Payloads of up to 10 kg ride in an unmanned aircraft on a removable floor above its batteries, and see 6 g. Take the front pair of support screws as datum. M5 screws from above hold the floor on two bearers at 0 and 85 mm aft, 80 mm each side of the centreline. Payloads bolt down with M6 screws at 36 mm ahead and 64 mm aft, 40 mm each side; others are tied with two 20 mm straps. The floor comes out through a hatch 179 mm wide, and has room from 70 mm ahead to 96 mm aft. Servo and ignition leads run 9 mm below it, and nobody can reach under it to hold a nut. One is needed for each of 12 aircraft a year.

Payload screws must go in from above with nothing held below, so the floor carries four captive M6 tee nuts. Their barrels are 10 mm long, which points to 12 mm plywood: they stay inside the wood. They are open below, so a screw that reaches more than 21 mm below the payload's foot runs into the leads 9 mm under the floor. The top is therefore engraved along its front edge, "M6 MIN 14 MAX 17": the millimetres of screw below the payload's foot. That fills the nut and ends at most 5 mm under the wood, 4 mm short of the leads. The mark can't stop a longer screw, so each is measured before it goes in.

At 6 g the payload weighs 590 N. With that at mid-span between bearers 160 mm apart, the moment is 590 × 160 / 4 = 23,600 N mm. The central opening leaves 112 mm of width, a modulus of 2,690 mm³, and so 8.8 MPa. That is low for plywood.

The floor is 162 × 176 mm, which passes the hatch with 3 mm to spare. Four slots, 22 × 9 mm, take the two straps outside the payload screws. The opening in the middle is 50 × 60 mm.

I cut it by laser, because the slots and opening then cost no extra set-up. It also engraves the mark, 0.3 mm deep. The screw holes are drilled.

CAD program (FreeCAD, mm):

```python
"""Payload floor."""

import FreeCAD as App
import Part
from FreeCAD import Vector

RIGHT, LEFT = 1, -1
SIDES = {RIGHT: "Right", LEFT: "Left"}
TEE_NUTS = {3: (4, 13, 5, 1), 5: (6.5, 15, 10, 1.4), 6: (8, 19, 10, 1.4)}  # DIN 1624: barrel, flange, length, flange's thickness
PAYLOAD_X = (528, 690)
PAYLOAD_HALF = 88
PAYLOAD_T = 12
PAYLOAD_NUTS, PAYLOAD_STRAPS = [(x, y) for x in (559, 659) for y in (-40, 40)], (570, 637)
BEARER_X = (595, 680)
BEARER_Y = 80
MARK, MARK_AT, MARK_DEPTH = "M6 MIN 14 MAX 17", (540, -47), 0.3  # mm of payload screw below the payload's foot: fills the nut, and stays off the leads
STROKES = {  # of each letter, upward or to the right, on a grid 2 wide and 4 high
    "M": [(0, 0, 0, 4), (1, 2, 0, 4), (1, 2, 2, 4), (2, 0, 2, 4)], "I": [(1, 0, 1, 4)], "N": [(0, 0, 0, 4), (2, 0, 0, 4), (2, 0, 2, 4)],
    "A": [(0, 0, 1, 4), (2, 0, 1, 4), (0.4, 1.5, 1.6, 1.5)], "X": [(0, 0, 2, 4), (2, 0, 0, 4)], "1": [(1, 0, 1, 4), (0, 3, 1, 4)],
    "4": [(1.5, 0, 1.5, 4), (0, 1, 1.5, 4), (0, 1, 2, 1)], "6": [(0, 0, 0, 4), (2, 0, 2, 2), (0, 0, 2, 0), (0, 2, 2, 2), (0, 4, 2, 4)],
    "7": [(0.5, 0, 2, 4), (0, 4, 2, 4)]}


def window(x, z, radius):
    """A rounded rectangle between these limits, as thick as the floor."""
    box = Part.makeBox(x[1] - x[0], PAYLOAD_T, z[1] - z[0], Vector(x[0], -PAYLOAD_T / 2, z[0]))
    return box.makeFillet(radius, [e for e in box.Edges if e.BoundBox.YLength > PAYLOAD_T / 2])


def holes_at(points, d):
    return [Part.makeCylinder(d / 2, PAYLOAD_T, Vector(x, -PAYLOAD_T / 2, z), Vector(0, 1, 0)) for x, z in points]


def letters(text, x, z):
    """Letters 8 high that run across the floor from here, upright to one who faces forward."""
    strokes = []
    for k, letter in enumerate(text):
        for a, b, c, d in STROKES.get(letter, ()):
            wide, high = (0, 0.4) if b == d else (0.4, 0)
            start, end = 6 * k + 2 * a, 6 * k + 2 * c
            corners = [(start - wide, 2 * b + high), (start + wide, 2 * b - high), (end + wide, 2 * d - high), (end - wide, 2 * d + high)]
            points = [Vector(x - up, -PAYLOAD_T / 2, z + across) for across, up in corners]
            face = Part.Face(Part.makePolygon(points + points[:1]))
            strokes.append(face.extrude(Vector(0, MARK_DEPTH, 0)))
    return strokes[0].multiFuse(strokes[1:]).removeSplitter()


def make_payload_floor():
    """162 x 176 with 130 free above it: four M6 nuts on 100 x 80 for payload or ballast plates, and slots for two 20 mm straps.
    x runs aft from the aircraft's nose, with the front support screws at 595; z runs across the aircraft from its centreline, and y through the thickness."""
    part = window(PAYLOAD_X, (-PAYLOAD_HALF, PAYLOAD_HALF), 6)
    cuts = holes_at([(x, s * BEARER_Y) for x in BEARER_X for s in SIDES], 5.5)
    cuts += holes_at(PAYLOAD_NUTS, TEE_NUTS[6][0])
    for x in PAYLOAD_STRAPS:
        for s in SIDES:
            cuts.append(window((x - 11, x + 11), sorted((s * 58, s * 67)), 2))
    cuts.append(window((584, 634), (-30, 30), 14))
    part = part.cut(cuts)
    part = part.cut(letters(MARK, *MARK_AT))  # the floor's top is at -y
    return part.removeSplitter()


result = make_payload_floor()
Part.show(result)
```
